Four panels of an outdoor electrical cabinet need an earth terminal on the inside: the rear wall, its cover and both doors. One part should serve them all.

- The panels are 2 mm aluminium sheet, painted outside. Nothing may pierce or mark the outer face.
- An M6 × 12 screw clamps the earth lead's ring terminal to the part.
- The doors are lined with 15 mm foam, which has a 28 mm hole round the terminal. The ring must lie clear above the foam.
- The joint must conduct from ring to sheet for the cabinet's life, in damp air. The supply has a 16 A breaker.
- The leads on the doors move each time a door is opened.

Quantity: 400 a year.

Since nothing may pass through the sheet, the terminal is a stud-like boss welded to the inner face. Aluminium welds to aluminium, and the weld is also the electrical joint, with no gap to corrode. I turn it from 20 mm 6061-T6 bar. The weld's heat can show through 2 mm sheet, so the panel lies on a copper backing bar while it is welded, and any mark on its outer face is dressed out before coating.

It is 18 mm long, so the ring terminal lies 3 mm above the 15 mm lining. The 20 mm diameter leaves 4 mm all round in the foam's hole for the weld, and gives the ring a broad face.

The M6 thread runs right through, which is simpler to tap than a blind hole. The sheet closes its far end, and the 12 mm screw never reaches it.

Both ends have a 0.5 mm chamfer, so either can be the foot. The boss is powder coated with its panel, with its thread plugged and its free end masked to leave bare metal under the ring.

Bare metal alone does not last here: in damp air aluminium oxidises, and corrodes against copper. The ring terminal must be tinned, and the boss's face brushed bright and coated with contact grease just before the ring goes on. The door leads tug at their rings, which can work a plain screw loose, so a toothed washer goes under each screw's head.

The part in FreeCAD (millimetres):

```python
"""Earth boss."""

import FreeCAD as App
import Part
from FreeCAD import Vector

BOSS_D, BOSS_THREAD = 20, 6
EARTH_BOSS_L = 18


def bore(shape, d, depth, places):
    """Flat-bottomed or through holes, into the faces at places."""
    for place in places:
        shape = shape.cut(Part.makeCylinder(d / 2, depth, place, Vector(0, 0, -1)))
    return shape


length = EARTH_BOSS_L

part = Part.makeCylinder(BOSS_D / 2, length)
part = part.makeChamfer(0.5, [e for e in part.Edges if isinstance(e.Curve, Part.Circle)])
part = bore(part, BOSS_THREAD, length, [Vector(0, 0, length)])

result = part
Part.show(result)
```
